A vibrating plate for smoothing concrete hangs from its machine at two points, and each needs a piece that joins two rubber buffers to the plate. The plate has two upright ribs, whose outer faces are 180 mm apart give or take a millimetre, with their outer top corners chamfered by 3 mm. M6 nuts sit in them 12 mm below their tops, at 24 mm to either side of the suspension point. From the trailing rib's outer face, the buffers' M8 screws stand at 33 and 108 mm, and a safety screw with a 10 mm shoulder hangs at 70.5 mm; it must stay loose unless a buffer tears. Each point bears 100 N of weight and 50 N of vibration. There is free height of 24 mm between the ribs, and 400 are needed a year.

Spanning two ribs and gripping both from outside calls for a channel. I laser-cut it from 4 mm S235 and fold it twice, with a 4 mm inside radius, for which the ribs' corners are chamfered. Their 3 mm isn't quite enough alone: with leg and web both close against a rib, the fold would overlap the chamfer's edges by 0.13 mm. The web's flat underside starts 4 mm from the leg and the rib's flat top 3 mm from its outer face, so I keep each leg at least 1 mm off its rib, and the channel seats.

The web lies on the rib tops, which take any push from above. The plate's weight pulls the other way and hangs on the four M6 screws: with the vibration that is 46 N at most on each, and the grip of a tightened M6 alone holds several hundred. The web is 76 mm wide: 150 N in the middle of a 180 mm span gives 6.8 N m, or 41 MPa beside the largest hole, low enough for endless vibration.

Inside, the channel measures 184 mm. At the trailing rib a 1.5 mm shim holds the leg off, always the same, so that the buffers' holes keep their distance from that rib. An extrusion and a folded sheet both vary, so I leave a gap of about 2.5 mm at the leading rib and fill it with a shim of 1 to 4 mm, picked to suit. The M6 screws then don't pull the legs inward. These holes are 6.6 mm, drilled in a jig after folding.

The web has two 9 mm holes for the buffers' screws. Between them, a 14 mm hole gives the 10 mm safety screw 2 mm of room all round.

The model, in build123d:

```python
"""Link bridge, as it sits on the plate: y = 0 is the trailing rib's outer face, z = 0 the plate's sole, 82 mm under the rib tops.
BRIDGE_FRONT is the outside of the leg at the trailing rib, BRIDGE_REAR that of the leg at the leading rib."""

from build123d import *

PLATE_Y = -905
PLATE_W = 180
PLATE_BOX = 58
PLATE_H = 82
RIB_SCREW_Z = 70
BRIDGE_T = 4
BRIDGE_W = 76
BRIDGE_SCREWS = (-24, 24)
BRIDGE_TOP, RIB_SHIM = PLATE_H + BRIDGE_T, 2.5  # the channels sit on the ribs; a shim of 1 to 4, picked to suit, fills the gap at the leading rib
FOLD_SHIM = 1.5  # at the trailing rib; both shims keep the folds off the ribs' 3 mm chamfers, which takes 1 at least
BUFFER_YS = (-872, -797)
CATCH_Y, CATCH_HOLE = sum(BUFFER_YS) / 2, 14  # a loose screw catches the plate if the buffers tear
CLEAR = {3: 3.2, 4: 4.5, 5: 5.5, 6: 6.6, 8: 9, 10: 11, 12: 13.5}
X, Y, Z = Vector(1, 0, 0), Vector(0, 1, 0), Vector(0, 0, 1)
DOWN = (Align.CENTER, Align.CENTER, Align.MAX)
CUT = Mode.SUBTRACT


def at(origin, z=Z, x=None):
    """The place whose z axis, and x axis if given, point these ways."""
    return Plane(origin, x_dir=x if x is not None else X if abs(z.X) < 0.9 else Y, z_dir=z).location


def rounded(corners):
    """A face through corners (x, y), or (x, y, radius) where one is rounded."""
    with BuildSketch() as face:
        Polygon(*[c[:2] for c in corners], align=None)
        for x, y, radius in (c for c in corners if len(c) > 2):
            fillet(face.vertices().sort_by_distance((x, y, 0))[0], radius)
    return face.sketch


def strip(points, thickness, radius):
    """The section of a bent sheet that lies to the left of these points; radius is the inside one."""
    spots = [Vector(*p) for p in points]
    ways = [(b - a).normalized() for a, b in zip(spots, spots[1:])]
    near, far = [], []
    for spot, before, after in zip(spots, ways[:1] + ways, ways + ways[-1:]):
        other = spot + Z.cross(before + after) * (thickness / (1 + before.dot(after)))
        turn = before.cross(after).Z
        radii = ((), ()) if abs(turn) < 1e-9 else ((radius + thickness,), (radius,))[:: 1 if turn > 0 else -1]
        near.append((spot.X, spot.Y, *radii[0]))
        far.append((other.X, other.Y, *radii[1]))
    return rounded(near + far[::-1])


def prism(face, length, plane=Plane.XY):
    """Extrudes a face from a plane into the piece in work."""
    extrude(plane * face, amount=length, dir=plane.z_dir)


def holes(diameter, depth, places):
    """Holes that go down from places: Locations, or (x, y) on a plate of this thickness."""
    with Locations(*[p if isinstance(p, Location) else (*p, depth) for p in places]):
        Cylinder(diameter / 2, depth, align=DOWN, mode=CUT)


BRIDGE_FRONT, BRIDGE_REAR = -FOLD_SHIM - BRIDGE_T, PLATE_W + RIB_SHIM + BRIDGE_T


def bridge(width, screws):
    """A channel that straddles the plate's ribs, into the piece in work."""
    legs = [(BRIDGE_REAR, PLATE_BOX), (BRIDGE_REAR, BRIDGE_TOP), (BRIDGE_FRONT, BRIDGE_TOP), (BRIDGE_FRONT, PLATE_BOX)]
    prism(strip(legs, BRIDGE_T, BRIDGE_T), width, Plane.YZ.offset(-width / 2))
    holes(CLEAR[6], BRIDGE_REAR - BRIDGE_FRONT, [at((x, BRIDGE_FRONT, RIB_SCREW_Z), -Y) for x in screws])


with BuildPart() as piece:
    bridge(BRIDGE_W, BRIDGE_SCREWS)
    holes(CLEAR[8], BRIDGE_T, [Pos(0, y - PLATE_Y, BRIDGE_TOP) for y in BUFFER_YS])
    holes(CATCH_HOLE, BRIDGE_T, [Pos(0, CATCH_Y - PLATE_Y, BRIDGE_TOP)])

result = piece.part
```
